We need a lid for the access opening under a drone's rear motor pod. A technician takes it off to reach the motor's screws. Datum: the motor's vertical axis, y aft, heights from the ground.

The opening is 24.6 mm square with 3.4 mm corners, centred on the axis. Inside, a bridge 6.4 mm wide in y crosses it from side to side. Its flat underside is at height 72, with an M2 thread on the axis. Near the sides, where that would break through the skin, the bridge stays 1 mm inside it.

The lid continues the pod's skin, a loft through ovals. Each runs from an outer point (y, height) to an inner one, with a half width:

- (-23, 63.6) to (-33, 94.8), 15.9
- (-6, 65.3) to (-27.5, 95.9), 17
- (6, 70.5) to (-24.8, 97.5), 18.3
- (15, 80.5) to (-23.2, 99.8), 19.7

It carries only air load and rotor vibration, outdoors. Yearly need: 100.

The outside has to follow a doubly curved skin, so I sinter the lid in PA12, with no tool to pay for. It is 24.2 mm square, which leaves 0.2 mm on each side for paint and scatter.

The skin is 1.6 mm thick. A thin lid alone would be drawn inward by a central screw, so a rib 7 mm wide runs across it and rises to height 72, where it lands flat on the bridge. The screw then clamps solid material. At the lid's two side edges the skin itself rises past 72, so I cut it away there for the bridge, in a strip 7.4 mm wide. That leaves a notch up to about 3 mm deep in each edge, where the bridge's end shows 1 mm below the surface. So the lid as drawn does not continue the pod's skin there, as the brief asks. The strip must be cut only where it lies more than 0.8 mm inside the skin, within `tail_body(0.8)`. Then 0.8 mm of nylon covers each end of the bridge, and 1 - 0.8 = 0.2 mm stays free between them.

Its hole is 2.3 mm. A 4.3 mm counterbore ends at height 70, so 2 mm of nylon lies under the head and the head ends about level with the curve. One screw is enough, because the square opening already keeps the lid from turning.

The model, in CadQuery:

```python
"""Rear pod cap. The motor's axis stands at x = 0, y = TAIL_Y; z is the height from the ground."""

import math
import cadquery as cq

TAIL_Y = 489
AXIS_Z, RING_Y, RING_R = 79, 266, 51  # height of the boom's axis; y of the seam's front, TAIL_GAP ahead of the boom; radius of the boom's front end
POD_TOP = 111
TAIL_GAP = 1.2
CONE = [(RING_Y + TAIL_GAP, RING_R), (285, 46.6), (310, 38.6), (335, 30), (360, 23.3), (390, 18.3), (420, 16), (446, 15.4)]  # y, radius
ELBOW = [  # outer y, z and inner y, z from the rear rotor's axis, half width
    (-23, 63.6, -33, 94.8, 15.9), (-6, 65.3, -27.5, 95.9, 17), (6, 70.5, -24.8, 97.5, 18.3), (15, 80.5, -23.2, 99.8, 19.7), (20, 92, -22.4, 103, 21),
    (21.8, 103, -22, 107, 21.8), (22, POD_TOP, -22, POD_TOP, 22)]
TAIL_CAP, TAIL_BRIDGE_Z = 24.6, 72  # opening for the motor's screws


def sin(angle):
    return math.sin(math.radians(angle))


def cos(angle):
    return math.cos(math.radians(angle))


def boss(d, start, end):
    return cq.Workplane("XY", origin=(0, TAIL_Y, start)).circle(d / 2).extrude(end - start)


def pad(w, h, start, end):
    return cq.Workplane("XY", origin=(0, TAIL_Y, start)).rect(w, h).extrude(end - start)


def through(rows, places, s):
    """The row at s, on curves that pass through the given rows and never overshoot them."""
    def rate(i):
        return [(v - u) / (places[i + 1] - places[i]) for u, v in zip(rows[i], rows[i + 1])]

    def slope(i):
        if i in (0, len(rows) - 1):
            return rate(max(i - 1, 0))
        return [2 * p * q / (p + q) if p * q > 0 else 0 for p, q in zip(rate(i - 1), rate(i))]

    k = min(max(sum(place <= s for place in places) - 1, 0), len(rows) - 2)
    h = places[k + 1] - places[k]
    t = (s - places[k]) / h
    return [(1 + 2 * t) * (1 - t) ** 2 * a + t * (1 - t) ** 2 * h * p + t * t * (3 - 2 * t) * b + t * t * (t - 1) * h * q
            for a, b, p, q in zip(rows[k], rows[k + 1], slope(k), slope(k + 1))]


def even(rows, count, crowd=1):
    """So many rows at even steps, or crowded gently toward the first: a loft through uneven sections bulges."""
    run = [0]
    for a, b in zip(rows, rows[1:]):
        run.append(run[-1] + math.dist(a[:4], b[:4]))
    return [through(rows, run, run[-1] * (k / (count - 1)) ** crowd) for k in range(count)]


def oval(keel, crown, side, count=16):
    middle, up = (cq.Vector(keel) + cq.Vector(crown)) * 0.5, (cq.Vector(crown) - cq.Vector(keel)) * 0.5
    return [middle + cq.Vector(side) * sin(360 * k / count) - up * cos(360 * k / count) for k in range(count)]


def loop(ring):
    return cq.Wire.assembleEdges([cq.Edge.makeSpline(ring, periodic=True, parameters=list(range(len(ring) + 1)))])


def skin(rings, wall=0):
    """The loft through rings of points. With a wall: the room inside it, which runs 1 past each end."""
    inner = []
    for i, ring in enumerate(rings):
        before, after = rings[max(i - 1, 0)], rings[min(i + 1, len(rings) - 1)]
        middle, end = sum(ring, cq.Vector()) * (1 / len(ring)), i in (0, len(rings) - 1)
        square = (ring[0] - middle).cross(ring[len(ring) // 4] - middle).normalized()
        normals = [(ring[(k + 1) % len(ring)] - ring[k - 1]).cross(square if end else after[k] - before[k]).normalized() for k in range(len(ring))]
        inward = math.copysign(wall, sum(n.dot(middle - p) for n, p in zip(normals, ring)))
        outward = square if square.dot(ring[0] - (before if i else after)[0]) > 0 else square * -1
        inner.append([p + n * inward + outward * (1 if end and wall else 0) for p, n in zip(ring, normals)])
    return cq.Solid.makeLoft([loop(ring) for ring in inner])


def tail_body(wall=0):
    rows = [(y, AXIS_Z - r, y, AXIS_Z + r, r) for y, r in CONE] + [(TAIL_Y + a, b, TAIL_Y + c, d, w) for a, b, c, d, w in ELBOW]
    return cq.Workplane(obj=skin([oval((0, a, b), (0, c, d), (w, 0, 0)) for a, b, c, d, w in even(rows, 48)], wall))


def tail_cap_prism(grow):
    return pad(TAIL_CAP + 2 * grow, TAIL_CAP + 2 * grow, 55, 98).edges("|Z").fillet(3.4 + grow)


outline = tail_cap_prism(-0.2)
room = tail_body(1.6).cut(pad(30, 7, 55, TAIL_BRIDGE_Z + 1))
result = (
    tail_body()
    .intersect(outline)
    .cut(room)
    .cut(pad(30, 7.4, TAIL_BRIDGE_Z, 100))
    .cut(boss(2.3, 55, TAIL_BRIDGE_Z + 1))
    .cut(boss(4.3, 55, TAIL_BRIDGE_Z - 2))
)
```
